Above the double doors of a bicycle shed one piece ties the door posts, stops the leaves, keeps their upper bolt and carries the roof's front edge. Datum: middle of the doorway, front face of the posts, slab.

- Posts: fronts from ±613 to ±645, tops 1,388 high, M4 bolts at ±624, 1,382 high. Their lips reach in to ±600, back faces 21.8 deep, screws at ±607, 1,367.5 high. Lips and reveals end 1,374 high, and the lips' rearward hems 1,356.
- Leaves: tops 1,369 high, inner faces to stop 21.8 deep.
- Bolt: 6 mm, at 35 right and 12.4 deep, rising to 1,385. The leaf may hang 6 mm to either side.
- Roof: underside 1,415 high at the front, rising 4.3° rearward; screws at ±50, ±250 and ±450, 10.6 deep.
- Loads: 225 N forward from the bolt, 75 N down from the roof.
- Bicycles need 1,250 mm of height below it, and heads pass close by.
- 20,000 a year, outdoors.

The forward pull near mid-span is the hard load: 225 x 1,226 / 4 = 69,000 N·mm. An open section 35 mm deep front to back, rolled from 0.8 mm galvanised strip, has about 540 mm³ that way, which gives some 130 MPa. Its main axes lie askew, so in free bending the top flange's rear edge sees about 155.

- The top flange slopes with the roof and takes its six screws.
- The face lies in front of the posts and bolts to them.
- The soffit, 1,375 high, clears the leaves by 6 mm. Its 18 x 9 slot lets the bolt in by about 10, with 6 to spare at either side.
- A step 14 mm deep, 21.8 back, stops the leaves. It ends 1,361 above the slab, and a 5 mm hem turns the edge up, away from heads.

The piece is 1,288 mm long. Beyond ±613 only the face runs on, over the posts. Tapping screws get 3 mm pilots; the two bolts get 5.5 holes.

CAD program (FreeCAD, mm):

```python
"""Header. x runs rearward from the posts' front face, y up from the soffit, which is 1,375 above the slab,
and z to the right from the middle of the doorway."""

import FreeCAD as App
import Part
from FreeCAD import Vector
from math import atan, cos, degrees, radians, sin, tan

SKIN = 0.3
TRIM = 0.6  # the leaves' channels
FRAME = 0.8  # the strip of this piece and of the posts
PILOT = 3
CLEAR = 5.5
HEM = 5  # the step's edge is turned up, away from heads
WALL_X = 644
FOOT_SCREW_Z = 6
JAMB_H = 1388
JAMB_X = 613
STOP_Y = 21.8
TREAD = 13
SOFFIT_Z = JAMB_H - TREAD
JAMB_FACE_SCREW, JAMB_LIP_SCREW = 624, (607, 20.5)
SLOPE, ROOF_Y, ROOF_Z = 4.3, 940, 1486
ROOF_U = 708
ROOF_LANDS, EAVES_V = (50, 250, 450, 650), 932  # the roof's screws; the outermost miss this piece
DOOR_GAP = 3
SPACER = 15
DOOR_T = TRIM + SKIN + SPACER
HINGE_X = 618
SHUT = -degrees(atan((STOP_Y - DOOR_T - TRIM) / (HINGE_X - DOOR_GAP)))
LOCK_X = 50
THROW = 15
ROD_Z = 7.4
KEEP = (18, 9)  # the slots that the bolts enter: a leaf may hang 6 to either side


def roof_z(y):
    return ROOF_Z + (y - ROOF_Y) * tan(radians(SLOPE))


HEADER = [(y, z - SOFFIT_Z) for y, z in ((28, roof_z(28)), (-FRAME, roof_z(-FRAME)))] + [(-FRAME, 0), (STOP_Y, 0), (STOP_Y, -14), (34, -14), (34, HEM - 14)]
RISE, RUN = sin(radians(SLOPE)), cos(radians(SLOPE))
# the other face of the strip, corner for corner
BACK = [
    (HEADER[0][0] + FRAME * RISE, HEADER[0][1] - FRAME * RUN),
    (0, roof_z(0) - SOFFIT_Z - FRAME / RUN),
    (0, FRAME),
    (STOP_Y + FRAME, FRAME),
    (STOP_Y + FRAME, FRAME - 14),
    (34 - FRAME, FRAME - 14),
    (34 - FRAME, HEM - 14),
]
INNER_BENDS = [BACK[1], BACK[2], HEADER[3], BACK[4], BACK[5]]
OUTER_BENDS = [HEADER[1], HEADER[2], BACK[3], HEADER[4], HEADER[5]]

SIDES = (-1, 1)
KEEP_AT = (LOCK_X - THROW, ROD_Z + (HINGE_X - LOCK_X + THROW) * sin(radians(-SHUT)))


def bend(body, corners, radius):
    """Rounds the long edges that run through these corners of the section."""
    edges = [
        e for e in body.Edges
        if any((e.CenterOfMass - Vector(x, y, 0)).Length < 0.01 for x, y in corners)
    ]
    return body.makeFillet(radius, edges)


def notch(x, y, z):
    """A block that fills these three ranges."""
    size = [abs(b - a) for a, b in (x, y, z)]
    return Part.makeBox(*size, Vector(min(x), min(y), min(z)))


def punch(points, normal, d):
    """Pins for the holes under a pattern of fasteners."""
    return [Part.makeCylinder(d / 2, 8, p - normal * 4, normal) for p in points]


section = [Vector(x, y, -WALL_X) for x, y in HEADER + BACK[::-1]]
header = Part.Face(Part.makePolygon(section + section[:1])).extrude(Vector(0, 0, 2 * WALL_X))
header = bend(header, INNER_BENDS, FRAME)
header = bend(header, OUTER_BENDS, 2 * FRAME)

for s in SIDES:  # only the face runs on over the jambs
    header = header.cut(notch((-2, 40), (-20, 2), (s * JAMB_X, s * ROOF_U)))
    header = header.cut(notch((-2, 40), (HEADER[1][1] - 2, 60), (s * JAMB_X, s * ROOF_U)))

# bolts through the face, and the screws from the posts' lips in the step
face = [Vector(-FRAME, JAMB_H - FOOT_SCREW_Z - SOFFIT_Z, s * JAMB_FACE_SCREW) for s in SIDES]
lip = [Vector(STOP_Y - FRAME, JAMB_H - JAMB_LIP_SCREW[1] - SOFFIT_Z, s * JAMB_LIP_SCREW[0]) for s in SIDES]
header = header.cut(punch(face, Vector(1, 0, 0), CLEAR))
header = header.cut(punch(lip, Vector(1, 0, 0), PILOT))

# the roof's screws along the eaves, square to the slope
eaves = [
    Vector(ROOF_Y - EAVES_V * RUN, ROOF_Z - EAVES_V * RISE - SOFFIT_Z, s * u)
    for s in SIDES for u in ROOF_LANDS[:-1]
]
header = header.cut(punch(eaves, Vector(-RISE, RUN, 0), PILOT))

# the slot for a shoot bolt
z, x = KEEP_AT
r = KEEP[1] / 2
h = KEEP[0] / 2 - r
a, b = Vector(x - r, -2, z - h), Vector(x - r, -2, z + h)
c, d = Vector(x + r, -2, z + h), Vector(x + r, -2, z - h)
slot = Part.Wire([
    Part.LineSegment(a, b).toShape(),
    Part.Arc(b, Vector(x, -2, z + h + r), c).toShape(),
    Part.LineSegment(c, d).toShape(),
    Part.Arc(d, Vector(x, -2, z - h - r), a).toShape(),
])
header = header.cut(Part.Face(slot).extrude(Vector(0, 4, 0)))

result = header
Part.show(result)
```
